A slide's carriage rolls on one row of 3.175 mm steel balls at each side, and this part is the carriage's half of one track. Measured from the row's centre line: the fixed rail opposite has its face 0.4 mm beyond the line; the part's seat in the aluminium carriage is 73 mm long and 5.95 mm high, centred on the line, with its back at 4.2 mm and its mouth at 1 mm, and the soft metal above the mouth may be reshaped after fitting. The row must carry load up and down without play, up to 19 N on one ball on top of about 17 N of preload at each contact, and survive 280 N on a ball in a crash. Balls enter and leave at both ends at up to 250 mm/s. The balls can be had in gauges 2 microns apart. The track is greased, and 3,000 parts a year are wanted.

Rolling contact asks for hardened bearing steel: 100Cr6 bar, milled, hardened and ground.

At 6 mm high the bar is 0.05 mm tight in its seat. Its front edges are bevelled at 30°, so the carriage's lip can be rolled down over the upper one and lock it. The groove is finished after that, which takes out the seat's errors.

Load both ways calls for a Gothic arch: two flanks of 1.65 mm radius (0.52 of the ball) that touch the ball at 45°, each 1 micron inside it for preload. A 1.5 mm slot takes out the steel between them, which no ball touches, so the wheel grinds only the flanks. Grinding strays by more than 1 micron, so balls of the gauge that suits the finished grooves are picked for each carriage.

Each end opens by 0.25 mm over the last 0.8 mm to gather balls, then by 0.02 mm fading out at 5 mm, so they take up load gently. At 72.8 mm long, the bar stays 0.1 mm inside the carriage at each end.

CAD program (CadQuery, mm):

```python
"""Raceway insert."""

import math
import cadquery as cq

LEAD_IN = 0.4
BOSS_PITCH = 30
BOSS_L = 13
SLIDER_L = 2 * BOSS_PITCH + BOSS_L
BALL_D = 3.175
ARCH_R, BALL_PRELOAD = 0.52 * BALL_D, 0.001
ARCH_SHIFT = (ARCH_R - BALL_D / 2 + BALL_PRELOAD) / 2**0.5
CROWN, CROWN_L, RUN_IN, RUN_IN_L = 0.02, 5, 0.25, 0.8  # a groove's ends flare: the run-in gathers a ball as it enters, and the crown loads it gently
INSERT_L = SLIDER_L - 0.2
RACE_GAP = 0.4
RACE_BACK = 4.2
RACE_H = 6
BEVEL_X = 1.6
BEVEL_ANGLE = 30
BEVEL_SLOPE = math.tan(math.radians(BEVEL_ANGLE))
WIRE_SLOT_W = 1.5
WIRE_SLOT_X = 2.65


def flank_profile(length, radius):
    """A groove's flank as (radius, place along it), with the crown and run-in at both ends."""
    end = [(radius + RUN_IN, length / 2), (radius + CROWN, length / 2 - RUN_IN_L), (radius, length / 2 - CROWN_L)]
    return [*((r, -y) for r, y in end), *reversed(end)]


length = INSERT_L

half = RACE_H / 2
flank = [(RACE_GAP, half - (BEVEL_X - RACE_GAP) * BEVEL_SLOPE), (BEVEL_X, half), (RACE_BACK - LEAD_IN, half), (RACE_BACK, half - LEAD_IN)]
bar = (
    cq.Workplane("XZ")
    .polyline([*((x, -z) for x, z in flank), *reversed(flank)])
    .close()
    .extrude(length / 2, both=True)
    .cut(cq.Workplane("XY").box(2 * WIRE_SLOT_X, length, WIRE_SLOT_W))
)
for s in (-1, 1):  # each flank of the arch is turned about a line of its own
    centre = (-ARCH_SHIFT, 0, s * ARCH_SHIFT)
    groove = (
        cq.Workplane("XY", origin=centre)
        .polyline([(0, -length / 2), *flank_profile(length, ARCH_R), (0, length / 2)])
        .close()
        .revolve(90, (0, 0, 0), (0, s, 0))
    )
    bar = bar.cut(groove)

result = bar
```
